Centre housing of a vacuum ball valve, 1,000 a year. Heights count from the pipe's axis.
- Flat end covers close both ends, 57.5 ± 0.02 mm apart. Four 11.11 mm bolts on a 67.4 mm square run from cover to cover.
- Inside: a 63.5 mm ball and, at each end, a soft seat ring of 64.65 mm that must find a wall after spreading 0.35 mm. A 2.62 mm O-ring on its rim needs 20 to 28% squeeze against the cover.
- Upright 14.45 mm shaft, fitted from inside. Lower bearing: 20.9 mm across, top at 37.5 mm. Upper bearing: 34.8 mm flange with its underside at 46.2 mm, and an 18.4 mm step down to 42.7 mm. Between them, a 2.62 mm O-ring seals on the shaft in a groove 3.7 mm long.
- Operator: four M6 on a 50 mm circle, reacting 21 N m. Two 6.35 mm stop-pin holes, 24 mm across and 3.5 mm along the pipe.
- High vacuum inside, -26 to 150 °C. Width up to 100 mm.

The cavity alone is 1.5 kg of steel, so at 1,000 a year I have the body investment cast in 316L and machine only the fitting faces and the holes. The cavity is a straight 65 mm bore, so its core draws straight.

Lobes of 11.8 mm radius carry the 12 mm bolt holes. They make the body 91 mm wide. Between them the flanks draw in to 79 mm, which leaves a 7 mm wall round the cavity and 3.7 mm round the O-rings.

At each end a counterbore, 71.6 mm across and 2 mm deep, squeezes the O-ring's cord by about 23%.

The shaft passage steps from a 35 mm recess to an 18.5 mm gland, a 15 mm hole and a 21 mm counterbore opening inward. The gland gives the O-ring a 2.03 mm radial gap, and its mouth has a 60° lead-in. Only 1.5 mm of steel separates gland and counterbore.

The pad's top is at 48.5 mm. The M6 holes are 12 mm deep and stop more than 7 mm short of the cavity.

CAD program (build123d, mm):

```python
"""Body."""

from math import radians, tan
from build123d import *

BOLT_SQUARE, BOLT_HOLE_D = 67.4, 12
LOBE_R, WAIST, WAIST_BLEND = 11.8, 79, 10
AXIS_H = BOLT_SQUARE / 2 + LOBE_R
CAST_ROUND, SEAM = 1, 0.5
SKIN_EDGE = 0.4
BODY_L = 57.5
CAVITY_D = 65
RING_SEAT_D, RING_SEAT_DEPTH = 71.6, 2
PAD_TOP, PAD_L, PAD_SLOPE, PAD_CORNER, PAD_EDGE_ANGLE = 48.5, 48, 35, 4, 30
PAD_D, PAD_PCD, PAD_THREAD, RECESS_D = 65, 50, 6, 35  # ISO 5211 F05 bolt pattern; the bearing fills the recess
PAD_TAP_DRILL, PAD_THREAD_DEPTH, PAD_DRILL_DEPTH = 5, 9, 12
PAD_HOLES = PolarLocations(PAD_PCD / 2, 4, 45).locations
STOP_X, STOP_Y, STOP_D = 3.5, 24, 6.35
STOP_DEPTH, RECESS_FLOOR = 7, 46.2
GLAND_D, GLAND_FLOOR, GLAND_LEAD_D, GLAND_LEAD_ANGLE = 18.5, 39, 19.75, 60
STEM_HOLE_D, THRUST_D, THRUST_FACE = 15, 21, 37.5


def lobed_outline(flat_top=False):
    """The square with a lobe round each bolt. flat_top gives the end covers' straight top edge; the body leaves it off."""
    with BuildSketch() as outline:
        Rectangle(WAIST, WAIST)
        with GridLocations(BOLT_SQUARE, BOLT_SQUARE, 2, 2):
            Circle(LOBE_R)
        roots = [v for v in outline.vertices() if abs(max(abs(v.X), abs(v.Y)) - WAIST / 2) < 0.01]
        fillet(roots, WAIST_BLEND)
        if flat_top:
            Rectangle(BOLT_SQUARE, AXIS_H, align=(Align.CENTER, Align.MIN))
    return outline.sketch


def body_casting(stock=0):
    """The body before its holes are cut, with stock on the ends, the pad and the cavity."""
    foot, top, slope = WAIST / 2 - CAST_ROUND, PAD_TOP + stock, tan(radians(PAD_SLOPE))
    with BuildPart() as casting:
        # Pad: a cone, cut off square to the pipe at both ends
        with BuildSketch(Plane.XZ):
            Polygon((0, foot), (PAD_D / 2 + (PAD_TOP - foot) * slope, foot), (PAD_D / 2 - stock * slope, top), (0, top), align=None)
        revolve(axis=Axis.Z)
        Box(PAD_L, 2 * AXIS_H, 4 * AXIS_H, mode=Mode.INTERSECT)
        fillet(casting.edges().filter_by(GeomType.HYPERBOLA), PAD_CORNER)
        with BuildSketch(Plane.YZ):
            add(lobed_outline())
        extrude(amount=BODY_L / 2 + stock, both=True)
        fillet(casting.edges(Select.NEW), CAST_ROUND)
        ends = casting.faces().sort_by(Axis.X)
        chamfer(ends[0].edges() + ends[-1].edges(), SEAM + stock)
        Cylinder(CAVITY_D / 2 - stock, 2 * BODY_L, rotation=(0, 90, 0), mode=Mode.SUBTRACT)
    return casting.part


with BuildPart() as body:
    add(body_casting())
    pad = body.faces().sort_by(Axis.Z)[-1]
    chamfer(pad.edges(), SKIN_EDGE, angle=PAD_EDGE_ANGLE, reference=pad)
    for side in (1, -1):
        with BuildSketch(Plane.YZ.offset(side * BODY_L / 2)):
            Circle(RING_SEAT_D / 2)
        extrude(amount=-side * RING_SEAT_DEPTH, mode=Mode.SUBTRACT)
    with BuildSketch(Plane.YZ):
        with GridLocations(BOLT_SQUARE, BOLT_SQUARE, 2, 2):
            Circle(BOLT_HOLE_D / 2)
    extrude(amount=BODY_L, both=True, mode=Mode.SUBTRACT)

    # Stem passage: bearing recess, gland, hole, and the lower bearing's counterbore inside
    with Locations((0, 0, PAD_TOP)):
        Hole(RECESS_D / 2, PAD_TOP - RECESS_FLOOR)
        Hole(STEM_HOLE_D / 2, PAD_TOP)
    with Locations((0, 0, RECESS_FLOOR)):
        CounterSinkHole(GLAND_D / 2, GLAND_LEAD_D / 2, RECESS_FLOOR - GLAND_FLOOR, GLAND_LEAD_ANGLE)
    with BuildSketch():
        Circle(THRUST_D / 2)
    extrude(amount=THRUST_FACE, mode=Mode.SUBTRACT)

    # Bracket threads, and a hole on each side for the stop pin of a lever
    with Locations((0, 0, PAD_TOP)):
        with Locations(PAD_HOLES):
            Hole(PAD_THREAD / 2, PAD_THREAD_DEPTH)
            Hole(PAD_TAP_DRILL / 2, PAD_DRILL_DEPTH)
        with Locations((STOP_X, STOP_Y), (STOP_X, -STOP_Y)):
            Hole(STOP_D / 2, STOP_DEPTH)

result = body.part
```
